When power fails, this pin rises into a toothed wheel and stops a robot joint's motor shaft. Heights are from the top of the aluminium plate that guides it.

- Guide: a blind 6 mm H8 hole, 8 mm deep, with a flat floor.
- Wheel: its hardened arms pass at heights 0.8 to 2.8 mm. Their tips end 1.6 mm short of the hole's axis.
- Travel: 2.5 mm. Held down, the pin must clear the arms; raised, it must cover their full thickness.
- Lift: a coil spring of 3.6 mm outside diameter stands on the hole's floor. It needs 7 mm of length with the pin down.
- Release: a solenoid's rod, with a 2.2 mm head, presses on the middle of the top.
- Load: a sideways blow of about 2 kN.
- 9,000 a year.

The spring needs 7 mm in a hole only 8 mm deep, so it has to stand inside the pin. A 4 mm bore, 6.5 mm deep, takes it and leaves a solid 1.3 mm top for the solenoid's rod.

The pin is 7.8 mm long. Held down, its top is at 0.3 mm, 0.5 mm under the arms. Raised, it reaches 2.8 mm, level with their upper face, and 5 mm stays in the guide. The outside is 5.94 mm, so that a weak spring can lift it.

The blow meets the hollow section at the plate's surface. Its area is π/4 × (5.94² − 4²) = 15.1 mm², so the mean shear is 132 MPa. Bending adds 2,000 × 1.8 / 16.3 = 220 MPa. That calls for hard steel: 420 stainless, turned from bar and hardened. Small chamfers ease it into the hole.

The part in FreeCAD (millimetres):

```python
"""Brake pin. Drawn held down: the catch wheel passes over it. Without power the spring lifts it between the wheel's arms."""

import FreeCAD as App
import Part
from FreeCAD import Vector

PIN = dict(d=6, play=0.06, sunk=8, foot=-7.5, top=0.3, bore=4, spring=7)

d, roof = PIN["d"] - PIN["play"], PIN["spring"] - PIN["sunk"]

pin = Part.makeCylinder(d / 2, PIN["top"] - PIN["foot"], Vector(0, 0, PIN["foot"]))
for z, size in ((PIN["foot"], 0.4), (PIN["top"], 0.2)):
    pin = pin.makeChamfer(size, [e for e in pin.Edges if abs(e.CenterOfMass.z - z) < 1e-4])

pin = pin.cut(Part.makeCylinder(PIN["bore"] / 2, roof - PIN["foot"] + 1, Vector(0, 0, PIN["foot"] - 1)))

result = pin
Part.show(result)
```
